- The end of a robot's feed pipe, where the pipe parts from a fixed elbow so that it can be lifted out for access to the battery.
- Datum: the joint's plane on the level pipe axis.
- The pipe is stainless, 88.9 mm outside with a 3 mm wall.
- The elbow ends in a flat, faced plate with four M8 threads, 56 mm to each side of the axis and 28 mm above and below it.
- A hull lid lies 55 mm below the axis. Under the flange, two of its screws have heads 16 mm across that stand 10 mm above it, 50.6 mm to each side of the axis. The pipe can move only a few millimetres along its axis before it must rise.
- Fire water at 8 bar, surges to 12. Fitters use hand tools.
- 60 a year.

With only 55 mm below the axis, a round flange with its screws outside the seal would strike the lid. So the outline is a 104 mm disc with four ears reaching out to the sides: 134 mm wide, and 3 mm clear of the lid. Toward the ears its lower edge rises, and so passes 2.4 mm clear of the lid's screw heads.

The seal has to let go without a long pull. An O-ring in the face does so; a spigot would need its whole depth of travel. The groove is 2.35 mm deep for a 3 mm cord and 96 mm across outside.

Surges part the joint with 7,240 mm² × 1.2 = 8.7 kN, or 2.2 kN a screw. The flange is cut from 304 plate, welded to the pipe, and only then faced to 11.6 mm and grooved, because welding pulls a thin flange out of flat. The four 9 mm holes leave the screws some play.

CAD program (OpenSCAD, mm):

```openscad
// Pipe flange.

$fn = 180;

CLEAR_8 = 9;
CORD = 3; GROOVE_W = 4.15; GROOVE_DEEP = 2.35;  // O-rings
SKIM = 0.4;  // faced off the plates
FEED_D = 88.9;
FEED_WALL = 3;
// the flanges on elbow and pipe
UNION_T = 12 - SKIM;
UNION_D = 104;
UNION_RING = 90;
UNION_SCREWS = [for (p = [[1, -1], [1, 1], [-1, 1], [-1, -1]]) [p[0] * 56, p[1] * 28]];
eps = 0.01;

module holes(d, places, depth) {
    for (p = places)
        translate([p[0], p[1], -eps])
            cylinder(d = d, h = depth + 2 * eps);
}

// Here the pipe parts from the fixed elbow, so that it can be lifted out.
module union_flange(thickness, screw_hole) {
    difference() {
        linear_extrude(thickness)
            hull() {
                circle(d = UNION_D);
                for (p = UNION_SCREWS)
                    translate(p) circle(r = 11);
            }
        holes(FEED_D - 2 * FEED_WALL, [[0, 0]], thickness);
        holes(screw_hole, UNION_SCREWS, thickness);
    }
}

module make_ring(bore, outside, width) {
    linear_extrude(width)
        difference() {
            circle(d = outside);
            circle(d = bore);
        }
}

outside = UNION_RING + 2 * CORD;

difference() {
    union_flange(UNION_T, CLEAR_8);
    translate([0, 0, -eps])
        make_ring(outside - 2 * GROOVE_W, outside, GROOVE_DEEP + eps);
}
```
